A resolver's stator must be turned to its zero position in a motor and then held there for good. Three of these parts hold it down by its rim.

Measured from the shaft axis, in mm:

- The resolver's rim is 38 across and 2 thick; above it the body is 35 across.
- An M3 x 8 screw at radius 22.2 holds each part, in a thread 6.5 deep, tightened to 750 N.
- From radius 24.4 outward, the housing is level with the top of the rim. Between the two it lies 0.4 lower.
- Room outward to radius 27.5.
- The resolver must still turn while the screws are loose.

It sees about 100 °C and vibration, and no other load. 15,000 are needed a year.

The housing offers a heel outside the screw and the rim inside it, so a flat plate can bridge the two and press on both. That is one blank with one hole, pierced and cut from S355 strip, tumbled, and zinc plated against rust.

The plate is 8.5 mm wide and 2 mm thick. Its nose reaches 4.5 mm inward from the screw, to radius 17.7 mm. It laps the rim by 1.3 mm and, centred on its screw, is 0.2 mm clear of the body. The hole's play, (3.4 − 3)/2 = 0.2 mm, can close that gap, but a loose plate gives way outward, so the resolver still turns while the screws are loose. The outer end is rounded and reaches 26.45 mm.

With 750 N in the screw, the rim gets 750 × 2.2/5.4 = 306 N. Bending at the 3.4 mm hole is 306 × 3.2/3.4 mm³ = 288 MPa, below the steel's 355 MPa. A fully tightened M3 would bend the plate, so the limit on the screw matters.

CAD program (CadQuery, mm):

```python
"""Resolver clamp. A cleat, whose square nose bears on the resolver's rim.

The origin is on the screw's axis, at the plate's underside. The shaft axis lies 22.2 from it toward -X, and Z points away from the housing.
"""

import cadquery as cq

CLAMP_D = 8.5
CLAMP_T = 2
CLAMP_NOSE = 4.5
M3_HOLE = 3.4

r = CLAMP_D / 2

clamp = (
    cq.Workplane("XY", origin=(-CLAMP_NOSE, 0, 0))
    .box(CLAMP_NOSE + r, CLAMP_D, CLAMP_T, centered=(False, True, False))
    .edges("|Z and <X")
    .fillet(1)
    .edges("|Z and >X")
    .fillet(r - 0.5)
    .faces(">Z")
    .workplane(origin=(0, 0, 0))
    .hole(M3_HOLE)
)

result = clamp
```
